A motor's terminal compartment must keep out hose water (IP56) under a screwed cover that is opened whenever the cable is changed.
- Reference outline: 110 mm square, 20.5 mm corner recesses, R9 inside, R4 at the edges.
- The gasket lies in a recess of the cover, 1.6 mm deep, whose edge runs 1.46 mm inside that outline.
- Four M4 screws at (−27.5, 47.5) and its quarter turns, as seen on the cover's inner side, stand on metal lands of 3.8 mm radius, which close metal to metal.
- The compartment's mouth runs 4.76 mm inside the outline, with bosses of 6.3 mm radius round the screws.
- A round lip on the cover, radius 47.6 at its root, stands inside the gasket.
- Up to about 85 °C, with the motor on a machine's flange. It must stay on the cover when that is lifted off.
- 5,000 a year.

Since the lands close metal to metal, the recess sets the squeeze, not the fitter. A 2 mm sheet in 1.6 mm of room is pressed by 20 %, enough to seal on cast faces.

The gasket passes inside the four screws. Water that creeps down a screw hole is then still outside the seal, and the gasket needs no holes.

Its outer edge keeps 0.2 mm from the recess, so it drops in without a fold. Its opening follows the compartment's mouth, but never comes nearer to the axis than 48.5 mm. That leaves about 0.9 mm beside the lip, where the squeezed rubber can go. Along the flats the rim is about 3 mm wide.

Nitrile stands the heat and workshop oil. A flat shape like this is cut on a steel-rule die from sheet with adhesive on one side, which holds it to the cover. The screws' places are handed, so the adhesive must be on the face at z = 0: turned over, the gasket would lie across the lands.

The part in CadQuery (millimetres):

```python
"""Cover gasket. The face at z = 0 has the adhesive and lies on the cover; from +z one looks at the cover's inner side."""

import math
import cadquery as cq

FRAME = 110
RECESS = 20.5  # along each corner, for the key of the mounting screw
RECESS_R = 9
RIDGE_R = 4
REAR_L = 40
STOCK = 0.3  # on faces that are machined
REAR_DRAFT = 0.8
SEAM_INSET = round((REAR_L + STOCK) * math.tan(math.radians(REAR_DRAFT)), 2)
BOX_WALL = 4.2
BOX_CORNER_R = 2.5
COVER_BOSS_R = 6.3
COVER_SCREW_AT = (-27.5, 47.5)
COVER_LIP_R = 47.4
GASKET_RIM = 0.9
GASKET_T = 2
GASKET_PLAY, GASKET_CORNER_R = 0.2, 2
GASKET_BULGE = 1.1  # room beside the cover's lip
COVER_LAND_R = 3.8  # bare metal round each screw bears on the shield, and earths the cover


def pinwheel(x, y):
    """A point and its three quarter turns."""
    return [(x, y), (-y, x), (-x, -y), (y, -x)]


def offset(body, amount):
    """A plate of the gasket's thickness, with the outline of body offset by amount."""
    return (
        body.faces("<Z")
        .wires()
        .toPending()
        .offset2D(amount)
        .extrude(GASKET_T, combine=False)
    )


def discs(points, radius):
    return cq.Workplane("XY").pushPoints(points).circle(radius).extrude(GASKET_T)


def body_outline():
    """The square section with a recess in each corner."""
    ridge = FRAME - 2 * RECESS
    inner = ridge / 2 + 0.5
    return (
        cq.Workplane("XY")
        .rect(FRAME, ridge)
        .extrude(GASKET_T)
        .union(cq.Workplane("XY").rect(ridge, FRAME).extrude(GASKET_T))
        .edges("|Z and (>X or <X or >Y or <Y)")
        .fillet(RIDGE_R)
        .edges(
            cq.selectors.BoxSelector(
                (-inner, -inner, -1), (inner, inner, GASKET_T + 1)
            )
        )
        .edges("|Z")
        .fillet(RECESS_R)
    )


def box_outline():
    """The mouth of the terminal compartment, with a boss for each screw of the cover."""
    mouth = offset(body_outline(), -SEAM_INSET - BOX_WALL - BOX_CORNER_R)
    mouth = mouth.cut(discs(pinwheel(*COVER_SCREW_AT), COVER_BOSS_R + BOX_CORNER_R))
    return offset(mouth, BOX_CORNER_R)


def gasket_outline():
    """It passes inside the screws of the cover."""
    rim = offset(
        body_outline(), -SEAM_INSET - GASKET_RIM - GASKET_PLAY - GASKET_CORNER_R
    )
    rim = rim.cut(
        discs(pinwheel(*COVER_SCREW_AT), COVER_LAND_R + GASKET_PLAY + GASKET_CORNER_R)
    )
    return offset(rim, GASKET_CORNER_R)


def gasket_opening():
    return box_outline().union(discs([(0, 0)], COVER_LIP_R + GASKET_BULGE))


result = gasket_outline().cut(gasket_opening())
```
